- One of two side members of the moving jaw in a robot's hand, which catches a soft 50 mm ball of 60 g.
- Datum: the claw axis, with the forearm pointing up.
- Servo horns: 18 mm, outer faces 40 mm apart, M2 threads on a 14 mm circle. One is driven. The servo case reaches 12.5 mm below the axis.
- Three 6 mm cross bars with M2 threaded ends join the two members and touch the ball.
- The hand's fixed half, behind the axis, has its own bars at 25, 31 and 23 mm back, and 17, 43 and 73 mm down.
- The jaw opens 70 degrees from this position and closes 30 degrees.
- Stall torque is 4.0 N m, all of it through the driven side. Falls land on the tips.
- Four a year, two for each hand.

The ball should be caged more than pinched, so I place the jaw's bars as a mirror image of the fixed ones. The middle bars then leave 56 mm between them and the tips only 40 mm: a 50 mm ball drops in when the jaw is open and can't fall out past the tips when it is back. Closing a few degrees more steadies it sideways.

The rail is a flat strip of 2 mm 5052 aluminium, laser-cut, that bows outward through the three bar holes. It starts from a 20 mm round on the horn with an 8 mm centre hole and four screw holes.

If the tip meets something solid at stall, the force there is 4.0 / 0.0765 = 52 N. The strip is 10 mm wide at the first bar, 8 mm at the second and 6 mm at the tip, so it thins as the moment falls. At the first two holes the stress is about 84 and 66 MPa, less than half of yield. How it takes a fall is to be tested.

The model, in build123d:

```python
"""Jaw rail."""

import math
from build123d import *

HORN_CIRCLE = 14
SHEET = 2
M2_CLEAR = 2.4
CENTRE_HOLE = 8
LINK_END_R = 10
RAIL_WIDTHS = (10, 8, 6)
RUNGS = [(25, -17), (31, -43), (23, -73)]  # out from the claw axis, and below it
CUT = Mode.SUBTRACT
ALL_HORN_HOLES = range(0, 360, 45)
FOUR_HORN_HOLES = ALL_HORN_HOLES[1::2]


def joined_arcs(arcs, mode):
    """Adds the face bounded by arcs (start, middle, end) and the lines between them."""
    edges = []
    for (start, middle, end), (following, _, _) in zip(arcs, arcs[1:] + arcs[:1]):
        if (end - start).length > 1e-6:
            edges.append(Edge.make_three_point_arc(start, middle, end))
        if (following - end).length > 1e-6:
            edges.append(Edge.make_line(end, following))
    face = Face(Wire(edges))
    add(face if face.normal_at().Z > 0 else -face, mode=mode)


def around(circles, mode=Mode.ADD):
    """The outline drawn taut, counter-clockwise, round circles (x, y, radius)."""
    normals = [math.atan2(y1 - y0, x1 - x0) - math.acos((r0 - r1) / math.hypot(x1 - x0, y1 - y0))
               for (x0, y0, r0), (x1, y1, r1) in zip(circles, circles[1:] + circles[:1])]
    arcs = []
    for k, (x, y, radius) in enumerate(circles):
        start, sweep = normals[k - 1], (normals[k] - normals[k - 1]) % math.tau
        arcs.append(tuple(Vector(x + radius * math.cos(start + f * sweep), y + radius * math.sin(start + f * sweep)) for f in (0, 0.5, 1)))
    joined_arcs(arcs, mode)


def holes(points, d):
    with Locations(*points):
        Circle(d / 2, mode=CUT)


def horn_points(angles=FOUR_HORN_HOLES, x=0, y=0):
    return [(x + HORN_CIRCLE / 2 * math.cos(math.radians(a)), y + HORN_CIRCLE / 2 * math.sin(math.radians(a))) for a in angles]


def horn_holes(angles=FOUR_HORN_HOLES, y=0):
    holes([(0, y)], CENTRE_HOLE)
    holes(horn_points(angles, y=y), M2_CLEAR)


def bar(points, widths):
    """A strip with round ends through the points, with its width at each."""
    circles = [(*point, width / 2) for point, width in zip(points, widths)]
    for pair in zip(circles, circles[1:]):
        around(list(pair))


JAW_RUNGS = [(-out, z) for out, z in RUNGS]

with BuildPart() as rail:
    with BuildSketch():
        around([(0, 0, LINK_END_R), (*JAW_RUNGS[0], RAIL_WIDTHS[0] / 2)])
        bar(JAW_RUNGS, RAIL_WIDTHS)
        horn_holes()
        holes(JAW_RUNGS, M2_CLEAR)
    extrude(amount=SHEET / 2, both=True)

result = rail.part
```
